A thumb switches a toy drone on through this part, which sits in the drone's roof over a small tact switch. Datum: the button's axis, with z 0 at 46 mm above the ground; y points to the tail.
- Hole in the roof: 7.8 mm across. Under it is a collar bored 9.9 mm, with its ledge at z +0.3.
- The collar has a notch toward −y, 1.84 mm wide, reaching 6.1 mm from the axis.
- The roof's outer face lies just over 2 mm above the datum at the axis and falls 6.7 degrees toward the tail. The top should follow it and not stand proud.
- Switch knob: 3.5 mm across, top at z −0.7, travel 0.25 mm at 3.1 N.
- It must not fall out, turn, or hold the switch down at rest.
- Worst press: 50 N.
- Outdoor use, 50,000 a year.

The sloped top decides the rest: a round button could turn and put its slope out of line with the roof. So a 1.6 mm wide lug runs out into the collar's notch and keys it.

A 9.4 mm flange, 1 mm thick, keeps the button captive under the ledge. The 0.3 mm above it is free play, so the roof cannot load the switch.

The body is 7.4 mm across, 0.2 mm clear all round. It is a moulded ABS cup with side walls of 1 to 1.1 mm, since a solid plug would sink on its visible face. A stem in the middle, 1.8 mm across at its tip, ends at z −0.7 on the knob. At 50 N it sees 50 / 2.54 mm² = 20 MPa, about half of what ABS bears.

The top is cut at 6.7 degrees, 2 mm above the datum at the axis. A dish 0.25 mm deep tells the thumb where it is.

The part in CadQuery (millimetres):

```python
"""Power button."""

import cadquery as cq

BUTTON_D = 7.4
BUTTON_TOP_Z = 48
BUTTON_SLOPE = 6.7
BUTTON_STOP_Z = 46
BUTTON_FLANGE_D = 9.4
BUTTON_KEY_W, BUTTON_COLLAR_D = 1.6, 11.8  # a lug in the collar's notch keeps the slope in line
PANEL_BOARD_Z = 40.2
THIN_BOARD_T = 0.8
SWITCH_H = 4.3


def block(xs, ys, zs):
    return (
        cq.Workplane("XY")
        .box(abs(xs[1] - xs[0]), abs(ys[1] - ys[0]), abs(zs[1] - zs[0]))
        .translate((sum(xs) / 2, sum(ys) / 2, sum(zs) / 2))
    )


def button_lug(play, z0, z1, y=0):
    return block((-BUTTON_KEY_W / 2 - play, BUTTON_KEY_W / 2 + play), (y - BUTTON_COLLAR_D / 2 - 2 * play, y - BUTTON_D / 2), (z0, z1))


def make_power_button():
    top, stem = BUTTON_TOP_Z - BUTTON_STOP_Z, PANEL_BOARD_Z + THIN_BOARD_T + SWITCH_H - BUTTON_STOP_Z
    button = (
        cq.Workplane("XZ")
        .polyline([
            (0, stem), (0.9, stem), (1, top - 1.4), (BUTTON_D / 2 - 1.1, top - 1.4),
            (BUTTON_D / 2 - 1, -1), (BUTTON_FLANGE_D / 2, -1), (BUTTON_FLANGE_D / 2, 0), (BUTTON_D / 2, 0),
            (BUTTON_D / 2 - 0.05, top + 1), (0, top + 1),
        ])
        .close()
        .revolve(360, (0, 0), (0, 1))
        .union(button_lug(0, -1, 0))
    )
    # sloped top with a shallow dish
    slope = (
        cq.Workplane("XZ")
        .polyline([
            (0, -0.25), (BUTTON_D / 2 - 1.3, -0.25), (BUTTON_D / 2 - 1, 0),
            (BUTTON_D, 0), (BUTTON_D, 3), (0, 3),
        ])
        .close()
        .revolve(360, (0, 0), (0, 1))
        .rotate((0, 0, 0), (1, 0, 0), -BUTTON_SLOPE)
        .translate((0, 0, top))
    )
    return button.cut(slope)


result = make_power_button()
```
